The robot's torso tilts on a universal joint, and this is its middle piece: 4,000 a year. Both pivot axes cross at the datum, x forward and y sideways.

The lower fork holds the x axis, with its bush faces 25.1 mm from the datum on each side. The upper fork holds the y axis, with bush faces at 16.1 mm. All four pivots are hardened 8 mm pins, 16 mm long. They sit fixed in your part and turn in the bushes, whose ears are centred at 29.35 and 20.35 mm. A pin's outer end is flush with its ear, at 32.5 and 23.5 mm.

The trunk cable runs down through the centre in a nylon sleeve, 11 mm outside and 16 long. The joint tilts 30 degrees each way on both axes. Rods outside it work the tilt, but the full waist yaw torque, 88 N m, goes through the pins. They must come out for service.

The short y axis decides the material. Yaw puts 88 / (2 x 0.02035) = 2,160 N on each of its pins, 4.35 mm outside the cross. With the pin 8.5 mm deep, the pressure at the mouth is 2,160 / (8 x 8.5) x (4 + 6 x 4.35 / 8.5), about 225 MPa. A cast alloy would yield and 6061 would have little in hand, so it is 7075-T6.

At this volume I saw it from bar and mill the four corners away, which needs no die. That leaves a cross 50 x 32 mm and 16 thick, with 0.1 mm to each bush. The x arms are 16 mm wide and the y arms 28.

The pin holes are blind and reamed, so that each pin stops on a floor at the right depth. In the y arms only 2 mm lies between their 8.5 mm depth and the centre bore, and a drill's point takes 2.4 mm, so it would break through by 0.4 mm. All four holes therefore have flat floors, end-milled at 8.5 mm ahead of the reamer, which keeps those 2 mm whole. An M3 set screw from above holds each one. The 11 mm centre bore takes the sleeve and is widely chamfered at the top. The part is tumbled and anodised.

The part in OpenSCAD (millimetres):

```openscad
// Waist cross. The cable to the legs runs down through its middle.

$fn = 96;

LEAD_IN = 0.4;
PITCH = 0.5;  // M3
WAIST_CROSS = 50;
WAIST_CROSS_BORE = 11;
EAR = 6.5;
WAIST_PIN = 16;  // length of the ISO 8735 pins that stand in the cross
CROSS_LENGTH = 32;
CROSS_WIDTH = 16;
CROSS_MIDDLE = 28;  // width of the block between the milled steps
BUSH_BORE = 8;
BUSH_FLANGE = 1;  // flange thickness
eps = 0.2;

// direction about z, length from end to end
WAIST_ARMS = [[0, WAIST_CROSS], [180, WAIST_CROSS], [90, CROSS_LENGTH], [270, CROSS_LENGTH]];

// A drilled hole from the origin down along -z; tapped `tap` deep or countersunk to `sink`; a `flat` one has an end-milled floor.
module bore(d, depth, tap = 0, sink = 0, flat = false) {
    r = tap > 0 ? (d - PITCH) / 2 : d / 2;
    mouth = sink > 0
        ? [[sink / 2, eps], [sink / 2, 0], [d / 2, -(sink - d) / 2]]
        : [[d / 2, eps]];
    thread = tap > 0 ? [[d / 2, -tap], [r, -tap]] : [];
    rotate_extrude()
        polygon(concat(
            [[0, eps]], mouth, thread,
            [[r, -depth], [0, -depth - (flat ? 0 : 0.6 * r)]]
        ));
}

module blank() {
    cube([WAIST_CROSS, CROSS_WIDTH, CROSS_WIDTH], center = true);
    cube([CROSS_MIDDLE, CROSS_LENGTH, CROSS_WIDTH], center = true);
}

difference() {
    blank();

    translate([0, 0, CROSS_WIDTH / 2])
        bore(WAIST_CROSS_BORE, CROSS_WIDTH + 1, sink = WAIST_CROSS_BORE + 3);

    for (arm = WAIST_ARMS)
        rotate([0, 0, arm[0]]) {
            // a drill's point would break into the centre bore
            translate([arm[1] / 2, 0, 0])
                rotate([0, 90, 0])
                    bore(BUSH_BORE, WAIST_PIN - BUSH_FLANGE - EAR, sink = BUSH_BORE + 2 * LEAD_IN, flat = true);

            // set screws on the pins
            translate([arm[1] / 2 - 4, 0, CROSS_WIDTH / 2])
                bore(3, 7, tap = 6);
        }
}
```
